Where a welding table meets the swinging partition that carries it round, a spacer has to bridge 35 mm between the partition's 2 mm steel skin and the side tube of the table frame. An M10 bolt comes level through the tube at 965 mm above the floor and stands 20 mm out of it; behind the skin lie a level rail from 970 to 1020 mm and, below it, an upright strut 50 mm wide, centred on the bolt. Braking the swing pulls or pushes the joint with about 600 N and drags it sideways with about 400 N; a year's cells need 120 spacers.

A thin skin cannot take 600 N at one spot, so the block must pass the load to the members behind it. I make it 125 mm high, from 895 to 1020 mm. It then covers the full depth of the rail and the top 75 mm of the strut. At 40 mm wide it stays within the strut's 50 mm, so the welds lie over steel that is backed.

The section is 40 × 35 mm, and the 35 mm fills the gap exactly. The piece is sawn from bright flat bar in S235, which welds to the skin without preparation.

One M10 thread runs right through, 70 mm above the lower end. The bolt enters by 20 mm, twice its diameter, which is ample for this load in mild steel. A through hole is also easier to tap and clean than a blind one.

The model, in FreeCAD:

```python
"""Table block. z = 0 is its lower end, 895 mm above the floor, and y = 0 its face on the skin; FRAME_Z and BLOCK_Z count from the floor."""

import FreeCAD as App
import Part
from FreeCAD import Vector

SHEET = 2
RAIL_T = 30
SKIN_Y = RAIL_T / 2 + SHEET
TABLE_IN = 52
FRAME_Z = 935
FRAME_H = 60
BLOCK_W = 40
BLOCK_H = 125
BLOCK_Z = 895


def make_table_block():
    depth = TABLE_IN - SKIN_Y
    block = Part.makeBox(BLOCK_W, depth, BLOCK_H, Vector(-BLOCK_W / 2, 0, 0))
    hole = Part.makeCylinder(10 / 2, depth + 2, Vector(0, -1, FRAME_Z + FRAME_H / 2 - BLOCK_Z), Vector(0, 1, 0))
    return block.cut(hole)


result = make_table_block()
Part.show(result)
```
